An infrared distance sensor looks at the floor through a tinted pane in a drone's belly. Light from its emitter must not bounce off the pane into its receiver, and dust must stay out of the gap between them. Please design the piece that fills this gap.

Take the centre of the pane's inner face as datum. The pane is 8 × 5 mm with R1 corners. The sensor's face is 4.6 × 2 mm, centred on the datum and parallel to the pane, 0.68 mm away. Its two eyes are 1 mm across and lie on the long axis, 1.2 mm to each side of the centre. The gap varies with the stack of parts, and the piece must not push hard on the soldered sensor. It is placed on the pane before the belly is closed. Air is 0 to 40 °C. We need 500,000 a year.

The gap varies, so the piece has to be soft and thicker than the gap. Black self-adhesive foam, 1 mm thick, is squeezed to 0.68 mm, about a third, and blocks the light. It is die-cut from sheet and stuck on the pane.

The outline is the pane's, drawn in by 0.2 mm to 7.6 × 4.6 mm, so a slightly misplaced piece does not hang over the edge. Two 1.5 mm holes, 2.4 mm apart, leave 0.25 mm round each 1 mm eye. Between them stands a web of 2.4 − 1.5 = 0.9 mm, which parts emitter from receiver.

The weak spot is the rim above and below the holes. The sensor's face is only 2 mm high, so (2 − 1.5) / 2 = 0.25 mm of foam bears on it there. Placing has to be accurate to about that much.

The model, in CadQuery:

```python
"""Ranger gasket. Black foam between the ranger and its pane; its web keeps the emitter's light from the receiver."""

import cadquery as cq

RANGER_PANE = (8, 5)
RANGER_EYES = 2.4
GASKET_T, GASKET_HOLE = 1, 1.5  # squeezed to the ranger's gap


def ranger_outline(size=RANGER_PANE, radius=1, by=0):
    """The pane's rounded outline, lying so much further out."""
    return cq.Sketch().rect(size[0] + 2 * by, size[1] + 2 * by).vertices().fillet(radius + by)


gasket = (
    cq.Workplane("XY")
    .placeSketch(ranger_outline(by=-0.2))
    .extrude(GASKET_T)
    .faces(">Z")
    .workplane(origin=(0, 0, GASKET_T))
    .pushPoints([(-RANGER_EYES / 2, 0), (RANGER_EYES / 2, 0)])
    .hole(GASKET_HOLE)
)

result = gasket
```
